Inside a sprung link that steadies a robot's tray, one coil spring works in both directions, and this part holds it from within. Heights count from the floor of the link's aluminium sleeve, which has an M5 thread 10 mm deep in its middle. A loose spacer, 13.6 mm across with a 5.1 mm bore, fills the first 6.3 mm. On it stands the spring, 16.5 mm outside, of 2.8 mm wire, which has to be kept 36 mm long under 240 N, and 350 N at the end of the stroke. A sliding plunger bears on the outer half of the wire at both ends, through rings with 14 mm holes, and this part must catch the inner half and pass those holes. At the stroke's end, the plunger's ceiling comes down to 46 mm. Each year takes 240.

Spring and plunger leave room for a long shouldered screw, turned from free-cutting steel and blackened.

Its head is 13.6 mm across. That covers the wire's inner half and passes the 14 mm holes with 0.2 mm all round, so the plunger can lift the spring off the spacer or press it down from the head. The 10 mm shank guides the coils, whose bore is 10.9 mm.

The shank's shoulder lands on the spacer, 36 mm below the head, so tightening the stem sets the spring's length with no adjustment. The head is 3 mm thick and ends at 45.3 mm, 0.7 mm under the plunger's lowest ceiling.

Below the shoulder, an M5 end goes 8 mm into the aluminium. 350 N over its 14 mm² is 25 MPa. A slot, 2 mm wide and 1.2 mm deep, takes a screwdriver.

CAD program (FreeCAD, mm):

```python
"""Link stem. Screwed into the sleeve, down on the spacer. The spring lies between its head and the spacer, and between the plunger's two rings.
z = 0 is the link's lower pin; the sleeve's floor, from which the brief counts, is at z = 31.7."""

import FreeCAD as App
import Part
from FreeCAD import Vector

LINK_STROKE = 3.3
PLUNGER_Z = (35, 82)
PLUNGER_FLOOR = 3
LINK_SPRING = dict(wire=2.8, outer=16.5, active_coils=7, free_length=43, fitted_length=36)
SLEEVE_FLOOR, SPRING_SEAT = PLUNGER_Z[0] - LINK_STROKE, PLUNGER_Z[0] + PLUNGER_FLOOR
STEM_D = 10
STEM_HEAD = (13.6, 3)
STEM_SLOT = (2, 1.2)
STEM_THREAD = 8
FAR = 1200  # longer than anything that is cut

STEM_TIP, STEM_TOP = SLEEVE_FLOOR - STEM_THREAD, SPRING_SEAT + LINK_SPRING["fitted_length"]

head, high = STEM_HEAD
tip = Part.makeCone(1.9, 2.5, 0.6, Vector(0, 0, STEM_TIP))
thread = Part.makeCylinder(2.5, SPRING_SEAT - STEM_TIP - 0.6, Vector(0, 0, STEM_TIP + 0.6))
shank = Part.makeCylinder(STEM_D / 2, STEM_TOP - SPRING_SEAT, Vector(0, 0, SPRING_SEAT))
stem_head = Part.makeCylinder(head / 2, high, Vector(0, 0, STEM_TOP))
stem = tip.multiFuse([thread, shank, stem_head]).removeSplitter()

width, depth = STEM_SLOT
slot = Part.makeBox(FAR, width, depth, Vector(-FAR / 2, -width / 2, STEM_TOP + high - depth))
stem = stem.cut(slot)

result = stem
Part.show(result)
```
